- Carries a knee support on the leg of a standing frame, at any height that the carer chooses.
- Slides on a square steel tube, 20 × 20 mm, with corners rounded by 3 mm.
- On its outer side a round boss is welded, 24 mm across and 36 mm long, lying fore and aft. It holds the knee rod.
- On its rear a 16 mm boss with an M8 set screw is welded at mid-height; the screw must reach the leg.
- Load: the knee pushes forwards with 250 N, 95 mm to the side of the leg's axis and level with the part's middle. That twists the part on the leg with 24 N·m.
- Must slide freely when released and not rattle when clamped.
- 400 a year, indoors.

The twist is the real load. A square sleeve on a square leg takes it on its flat faces, so the screw only has to stop sliding and rattle.

I saw it from 25 × 25 × 2.5 mm tube, in S235. Tube as bought isn't accurate enough inside to slide well, so it is broached to 20.4 mm, which leaves walls of 2.3 mm. The inside corners have a 1.7 mm radius, tighter than the leg's 3 mm, so they stay clear and the flats do the work.

It is 36 mm long. The 24 N·m becomes about 1.7 kN at the edges of the 14 mm flats, spread over that length. A 9 mm hole at mid-height in the rear wall lets the M8 screw through. Tightened, the screw presses the leg against the opposite wall and takes up the 0.4 mm of play.

The part in CadQuery (millimetres):

```python
"""Knee slider."""

import cadquery as cq

SLEEVE = 25
SLEEVE_WALL = 2.3
SLEEVE_R = 4
CLEAR = {4: 4.5, 5: 5.5, 6: 6.6, 8: 9}  # clearance holes, ISO 273 medium
KNEE_SLIDER_L = 36


def box_tube(w, h, wall, r, length):
    outer = cq.Workplane("XY").rect(w, h).extrude(length).edges("|Z").fillet(r)
    inner = (
        cq.Workplane("XY")
        .rect(w - 2 * wall, h - 2 * wall)
        .extrude(length)
        .edges("|Z")
        .fillet(r - wall)
    )
    return outer.cut(inner)


hole = (
    cq.Workplane("XZ", origin=(0, SLEEVE / 2, KNEE_SLIDER_L / 2))
    .circle(CLEAR[8] / 2)
    .extrude(SLEEVE_WALL)
)

sleeve = box_tube(SLEEVE, SLEEVE, SLEEVE_WALL, SLEEVE_R, KNEE_SLIDER_L).cut(hole)

result = sleeve
```
